Each cross slide of a manipulator is moved by a micrometer head, and this bracket holds the head. We fit two per unit, 200 a year.

The datum is the flat edge of the plate that it mounts on, midway between two M5 threads 12.7 mm apart on a level line. The spindle's axis runs straight out from that edge, 21.5 mm above the line. The head has a stem threaded 1/2-40, 12.7 mm in diameter and 12.7 mm long, behind a 15 mm shoulder. The shoulder's seat must lie 47.6 mm out.

A coupling 28.6 mm in diameter moves along the spindle's axis and comes out to 35.9 mm. On one of the slides, the moving plate also passes over the bracket's foot, 6.65 mm above the line of the threads, and a guide rail lies under it, 6.35 mm below the line. The spindle pushes and pulls with up to 85 N, and the bracket should yield by less than half a 0.0254 mm division. The head must not work loose in 200 °C bakes.

Everything between the seat and 35.9 mm belongs to the coupling, so the bracket is an L: a low foot under it and a post beyond. The foot is 11 mm thick and clears the coupling by 1.7 mm, the moving plate by 1.15 mm and the rail by 0.85 mm. The post starts at 36.5 mm and is 11.1 mm thick, which puts its outer face at 47.6 mm for the head's shoulder.

The 85 N acts 21.5 mm above the foot's middle and bends it with 1830 N mm. At 25.4 mm wide, less the two screw holes, a 9.5 mm foot would have a second moment of 1725 mm⁴, and over the 42 mm to the post's middle the spindle would give way by about 0.014 mm. That is a tenth over half a division, 0.0127 mm. At 11 mm the second moment is 2730 mm⁴, and the spindle gives way by about 0.009 mm. This is to be tested on the first bracket. A 2.5 mm radius eases the inner corner and clears the coupling's end by 0.4 mm, where 3.5 mm would leave only 0.1 mm.

The stem screws into the post and tightens on its shoulder, so thrust passes without play even if a bake eases the clamp. A 1 mm slit and an M3 screw then lock the thread. Two long M5 screws run through the foot, their heads in pockets open below. It is milled from 6061-T6 on its side, then standing on its seat, with the slit last.

The part in FreeCAD (millimetres):

```python
"""Micrometer bracket. Origin on the seat, between the two screws; x points outward."""

import math

import FreeCAD as App
import Part
from FreeCAD import Vector

SLIT = 1.0
CLEARANCE = {3: 3.4, 4: 4.5, 5: 5.5, 6: 6.6, 8: 9.0}
COUNTERBORE = {3: 6.0, 4: 7.6, 5: 9.5, 6: 10.5, 8: 14.0}
BRACKET_L, BRACKET_W, BRACKET_H, BRACKET_FOOT, BRACKET_POST, BRACKET_ROUND = 47.6, 25.4, 42.05, 11.0, 11.1, 2.5
BRACKET_SCREW_OFF, BRACKET_SINK = 6.35, 5.2
SPINDLE_RISE, PINCH_RISE, HEAD_SINK_M3 = 21.5, 32.5, 3.3  # rises are over the bracket's screws
PINCH_AT = BRACKET_L - BRACKET_POST / 2
STEM_D = 12.7
SIDES = (-1, 1)
RIGHT = Vector(1, 0, 0)
LEFT = Vector(-1, 0, 0)
BACK = Vector(0, 1, 0)


def drill(shape, places, way, d, depth):
    return shape.cut([Part.makeCylinder(d / 2, depth, Vector(*p), way) for p in places])


def counterbore(shape, places, way, size, depth, sink):
    shape = drill(shape, places, way, CLEARANCE[size], depth)
    return drill(shape, places, way, COUNTERBORE[size], sink)


bottom, post = -BRACKET_FOOT / 2, BRACKET_L - BRACKET_POST
top = bottom + BRACKET_H


def side_point(x, z):
    return Vector(x, -BRACKET_W / 2, z)


round_x, round_z = post - BRACKET_ROUND, -bottom + BRACKET_ROUND
round_start = side_point(post, round_z)
round_mid = side_point(round_x + BRACKET_ROUND * math.sqrt(0.5), round_z - BRACKET_ROUND * math.sqrt(0.5))
round_end = side_point(round_x, -bottom)
outline = Part.makePolygon([
    round_end,
    side_point(0, -bottom),
    side_point(0, bottom),
    side_point(BRACKET_L, bottom),
    side_point(BRACKET_L, top),
    side_point(post, top),
    round_start,
])
side = Part.Wire(outline.Edges + [Part.Arc(round_start, round_mid, round_end).toShape()])
bracket = Part.Face(side).extrude(Vector(0, BRACKET_W, 0))

bracket = drill(bracket, [(BRACKET_L, 0, SPINDLE_RISE)], LEFT, STEM_D, BRACKET_POST)  # 1/2-40 UNS through
bracket = bracket.cut(Part.makeBox(BRACKET_POST, SLIT, top - SPINDLE_RISE, Vector(post, -SLIT / 2, SPINDLE_RISE)))
bracket = counterbore(bracket, [(PINCH_AT, -BRACKET_W / 2, PINCH_RISE)], BACK, 3, BRACKET_W / 2, HEAD_SINK_M3)
bracket = drill(bracket, [(PINCH_AT, 0, PINCH_RISE)], BACK, 3, BRACKET_W / 2)  # M3 through
bracket = drill(bracket, [(0, s * BRACKET_SCREW_OFF, 0) for s in SIDES], RIGHT, CLEARANCE[5], BRACKET_L)

# The head pockets run out through the underside
head_r = COUNTERBORE[5] / 2
for s in SIDES:
    y = s * BRACKET_SCREW_OFF
    right_end = Vector(BRACKET_L, y + head_r, 0)
    left_end = Vector(BRACKET_L, y - head_r, 0)
    arc = Part.Arc(right_end, Vector(BRACKET_L, y, head_r), left_end).toShape()
    legs = Part.makePolygon([
        left_end,
        Vector(BRACKET_L, y - head_r, 2 * bottom),
        Vector(BRACKET_L, y + head_r, 2 * bottom),
        right_end,
    ])
    pocket = Part.Face(Part.Wire([arc] + legs.Edges)).extrude(LEFT * BRACKET_SINK)
    bracket = bracket.cut(pocket)

result = bracket
Part.show(result)
```
